- Purpose: hold a small work table at its height above the arm that moves it, in a benchtop dispensing robot.
- Below: the arm's flat end, 60 wide and 7 thick. It ends 6 mm ahead of the screw line.
- Above: the table, 124.5 x 82 x 6, centred on the same line. Its underside is 13.0 above the arm.
- On that line, from its middle: two M4 screws at ±22 pass down from the table into threads in the arm, and two 4 mm dowels at ±8 locate table and arm.
- Load: 3 kg, at worst all at the table's front or rear edge, 41 mm off the line. Sideways acceleration 3 m/s².
- Drips of the dispensed liquid are likely.
- 400 a year.

This is a plain block, 60 x 12 x 13, milled from 6061 and left bare, so drips must be wiped off. The 13 height is the one face-to-face size that matters, so the block is faced to height after its outline and holes are cut.

The load at the table's edge decides the depth. It tips the table about the block's edge with 30 x 35 = 1050 N mm, and the screws pull only 6 mm from that edge. That is 175 N, or about 88 N for each M4 screw, which they hold easily. Twelve millimetres also ends flush with the arm and leaves 3.75 of wall beside the 4.5 screw holes.

The dowels are pressed into the block, through its full height, and stand out at both ends. Table and arm slip onto them, so the table returns to its place after it has been taken off. The 60 width matches the arm and leaves metal outside the screws.

The model, in FreeCAD:

```python
"""Riser."""

import FreeCAD as App
import Part
from FreeCAD import Vector

CLEAR = {3: 3.4, 4: 4.5, 5: 5.5, 6: 6.6}
DOWEL_PRESS = 3.98
TABLE_T = 6
TABLE_TOP = 119
TONGUE_W, TONGUE_Z, RISER_DEEP, RISER_SCREWS, RISER_DOWELS = 60, (93, 100), 12, (-22, 22), (-8, 8)

RISER_H = TABLE_TOP - TABLE_T - TONGUE_Z[1]

riser = Part.makeBox(TONGUE_W, RISER_DEEP, RISER_H, Vector(-TONGUE_W / 2, -RISER_DEEP / 2, 0))
riser = riser.makeFillet(1, [e for e in riser.Edges if e.BoundBox.ZLength > RISER_H / 2])

holes = [Part.makeCylinder(CLEAR[4] / 2, RISER_H, Vector(x, 0, 0)) for x in RISER_SCREWS]
holes += [Part.makeCylinder(DOWEL_PRESS / 2, RISER_H, Vector(x, 0, 0)) for x in RISER_DOWELS]
riser = riser.cut(holes)

result = riser
Part.show(result)
```
